A valve box rides on a deck above a robot's elbow. It needs a support that holds it upright, high enough for hoses to leave through its underside.

Datum: the deck's top face, and the vertical plane of the box's back. The box is 430 mm wide and 200 mm high, with its centre 218 mm above the deck. It is held through its back by M6 screws: four at the corners of a 396 x 166 mm rectangle about that centre, and two on its centre line, 270 mm apart. The deck has three M8 threads, 45 mm behind the plane, at the middle and 160 mm to either side. Box, valves and cables come to about 10 kg; allow 3 g in any direction when the robot stops hard. The air is dusty and up to 55 °C. 400 a year.

One sheet folded once gives both faces that this job needs: a foot on the deck and an upright behind the box. There's nothing to weld, and no tool to pay for at 400 a year.

The upright is 314 mm high and as wide as the box, 430 mm, so it backs the box to within 4 mm of its top. The worst load is a stop that throws the box forward: 10 kg at 3 g is about 300 N, 218 mm up, or 65 Nm at the fold. In 4 mm sheet that gives 65,000 / (430 x 4² / 6) = 57 MPa, a quarter of the yield of S235.

The foot is 70 mm deep and points away from the box, so its three screws can be reached from above. Its holes are 9 mm and those for the box 7 mm, which leaves 1 mm for adjustment. The inside bend radius equals the sheet's thickness. Paint keeps rust off.

The model, in CadQuery:

```python
"""Box bracket."""

import cadquery as cq


def grid(across, high):
    return tuple((x * across / 2, y * high / 2) for x, y in ((1, 1), (-1, 1), (-1, -1), (1, -1)))


def pair(across):
    return (-across / 2, 0), (across / 2, 0)


DECK_SHEET = 8
BOX_SIZE = (430, 200)
BOX_Z = 226
BRACKET_SHEET = 4
BRACKET_FOOT = 70
BOX_BOLTS, BRACKET_BOLTS = grid(396, 166), ((-160, 45), (0, 45), (160, 45))
ISLAND_BOLTS = pair(270)

BRACKET_HEIGHT = BOX_Z + BOX_SIZE[1] / 2 - DECK_SHEET - 4

# bent at an inner radius of one thickness
bracket = (
    cq.Workplane("YZ")
    .moveTo(BRACKET_FOOT, 0)
    .lineTo(2 * BRACKET_SHEET, 0)
    .tangentArcPoint((0, 2 * BRACKET_SHEET), relative=False)
    .lineTo(0, BRACKET_HEIGHT)
    .lineTo(BRACKET_SHEET, BRACKET_HEIGHT)
    .lineTo(BRACKET_SHEET, 2 * BRACKET_SHEET)
    .tangentArcPoint((2 * BRACKET_SHEET, BRACKET_SHEET), relative=False)
    .lineTo(BRACKET_FOOT, BRACKET_SHEET)
    .close()
    .extrude(BOX_SIZE[0] / 2, both=True)
)

foot_holes = cq.Workplane("XY").pushPoints(BRACKET_BOLTS).circle(9 / 2).extrude(BRACKET_SHEET)
wall_holes = (
    cq.Workplane("XZ", origin=(0, 0, BOX_Z - DECK_SHEET))
    .pushPoints(BOX_BOLTS + ISLAND_BOLTS)
    .circle(7 / 2)
    .extrude(-BRACKET_SHEET)
)

result = bracket.cut(foot_holes).cut(wall_holes)
```
